Posts at the nose and tail of a small quadcopter hold its roof above its floor.

- Floor and roof are 2.5 mm plates, and their facing surfaces must stay 35 mm apart, level with other posts nearby.
- An M3 x 8 screw comes through each plate on the post's axis and reaches 5.5 mm beyond it.
- The camera's mount passes 4.3 mm from the axis of the front pair.
- The antenna's holder slides down the rear pair from above, before the roof is on. Its open jaws, 5.4 mm in bore and 12 mm high, must spring onto the posts and grip them just under the roof.
- The battery on the roof pushes with up to 19 N in any direction. In a crash one post may have to take all of it.
- Used outdoors in dry weather; four to a craft, 8,000 a year.

A round post, turned and tapped in bar, gives square ends and a true 35 mm length. I choose 6061-T6 at 5.5 mm diameter, black anodised, which leaves 1.5 mm clear of the camera's mount and spreads the jaws of the antenna's holder by 0.1 mm.

The worst case is 19 N sideways on one post held at both ends, or 19 × 35 / 2 = 332 N mm at the plates. The weakest section is the chamfered end, where 4.9 mm remains round a 3 mm thread. It sees about 33 MPa, a small part of the alloy's yield strength; the shallow ring groove 3 mm further in sees 24.

Each end is threaded 8 mm deep, so a screw that reaches 5.5 mm never bottoms. The drill goes to 10.5 mm to give the tap room, and 14 mm in the middle stays solid. The ends have 0.3 mm chamfers. Both ends are alike, so the post cannot be fitted wrongly.

CAD program (build123d, mm):

```python
"""Long standoff."""

from build123d import *

LONG_POST, POST_D = 35, 5.5
POST_CHAMFER, POST_RING_AT, POST_RING_W, POST_RING_DEEP = 0.3, 3, 0.6, 0.2
POST_THREAD, POST_DRILL = 8, 10.5  # depths at each end
M3 = 3
M3_CORE = 2.5


def turned(points):
    """A half section through points (radius, z), to be revolved about Z."""
    with BuildSketch(Plane.XZ) as face:
        Polygon(*points, align=None)
    return face.sketch


length = LONG_POST

r, ring = POST_D / 2, POST_D / 2 - POST_RING_DEEP
end = [(0, POST_DRILL), (M3_CORE / 2, POST_DRILL - 0.75), (M3_CORE / 2, POST_THREAD), (M3 / 2, POST_THREAD), (M3 / 2, 0), (r - POST_CHAMFER, 0), (r, POST_CHAMFER),
       (r, POST_RING_AT), (ring, POST_RING_AT), (ring, POST_RING_AT + POST_RING_W), (r, POST_RING_AT + POST_RING_W)]
with BuildPart() as post:
    revolve(turned(end + [(x, length - z) for x, z in reversed(end)]), Axis.Z)

result = post.part
```
